- Joins a turning, water-cooled table in a sputtering chamber to its hollow stem. 20 a year.
- Datum: the stem's axis; z 0 is the table's flat underside.
- Table: four 6.6 holes on a 72 circle; water enters by an 8 mm tube on the axis and returns by an 8 mm hole at radius 13.
- Stem: 19.9 across from z −4 to −12, then 24; bore 14.
- Underneath, at z −12, a flat insulator. Two 5 mm pins on a 71 circle stand 5 out of it and drive the table, with 17 N m at most.
- Round it, an earthed cup of 92 bore. The table is live, at about 500 V, and a gap over 3 would let plasma in.
- Water at up to 5 bar, vacuum round the rim, room air along the stem's outside. A water leak must show outside, not enter the vacuum.

Water and vacuum meet at the table's underside, and one seal between them could leak unseen. I use two O-rings there, 37 × 3 for the water and 55 × 2.5 for the vacuum, with a groove between them. Two 2 mm holes lead from that groove to a shallow recess underneath, which opens to the air along the stem. Water that passes the first ring runs out there. A third ring, 55 × 2.5, seals the underside against the insulator.

The rim is 86 across, which leaves exactly 3 to the earthed cup. A recess of 34 in the top just takes in the return hole, 2 × (13 + 4), and leads its water down round the feed tube.

Four M6 threads lie outside the seals, so no screw crosses one. Two 5.2 holes, 6 deep, take the pins, each pushed with 17 / 0.071 = 240 N.

304L stands the water and welds to the stem. It is turned, milled, and electropolished after welding.

The part in CadQuery (millimetres):

```python
"""RF stem flange."""

import cadquery as cq

PALLET_TOP = 1206
PALLET_T = 6
TABLE_T = 12
TABLE_COVER_T = 6
STEM_TOP = 1160
CONDUCTOR_D = 24


def ring(bore, d, face, depth):
    """A flat ring from a face; a negative depth goes down."""
    return cq.Workplane("XY", origin=(0, 0, face)).circle(d / 2).circle(bore / 2).extrude(depth)


def drill(d, start, end, circle, n, angle=0):
    """Holes spread evenly on a pitch circle."""
    return (
        cq.Workplane("XY", origin=(0, 0, start))
        .polarArray(circle / 2, angle, 360, n)
        .circle(d / 2)
        .extrude(end - start)
    )


def squeezed(cord):
    """The depth of an O-ring's groove: 23% squeeze."""
    return round(0.77 * cord, 1)


def groove_width(cord):
    return round(1.35 * cord, 1)


def face_groove(bore, cord, face, into=-1):
    """The ring hugs the groove's inner wall."""
    return ring(bore, bore + 2 * groove_width(cord), face, into * squeezed(cord))


TABLE_TOP = PALLET_TOP - PALLET_T
TABLE_LOW = TABLE_TOP - TABLE_T - TABLE_COVER_T
INSULATOR_T = 10
SHIELD_GAP = 3
CUP_SEAL = (55, 2.5)
WATER_SEAL = (37, 3)
CUP_BORE, WEEP_D, WEEP_CIRCLE, WEEP_DEPTH = 92, 2.5, 50, 1
CONDUCTOR_END = 20
CONDUCTOR_FLANGE = STEM_TOP + INSULATOR_T - TABLE_LOW


def make_rf_stem_flange():
    """The inner ring seals the water, the outer ones the vacuum. The groove between them is open to the air down the stem, where a leak shows."""
    d = CUP_BORE - 2 * SHIELD_GAP
    return (
        ring(CONDUCTOR_END, d, 0, CONDUCTOR_FLANGE)
        .cut(cq.Workplane("XY").circle(34 / 2).extrude(-4))
        .cut(face_groove(*WATER_SEAL, 0))
        .cut(face_groove(*CUP_SEAL, 0))
        .cut(face_groove(*CUP_SEAL, CONDUCTOR_FLANGE, 1))
        .cut(ring(WEEP_CIRCLE - WEEP_D, WEEP_CIRCLE + WEEP_D, 0, -WEEP_DEPTH))
        .cut(ring(CONDUCTOR_D, WEEP_CIRCLE + WEEP_D, CONDUCTOR_FLANGE, WEEP_DEPTH))
        .cut(drill(2, CONDUCTOR_FLANGE, 0, WEEP_CIRCLE, 2, 90))
        .cut(drill(6, CONDUCTOR_FLANGE, 0, 72, 4, 45))
        .cut(drill(5.2, CONDUCTOR_FLANGE, CONDUCTOR_FLANGE + 6, 71, 2))
    )


result = make_rf_stem_flange()
```
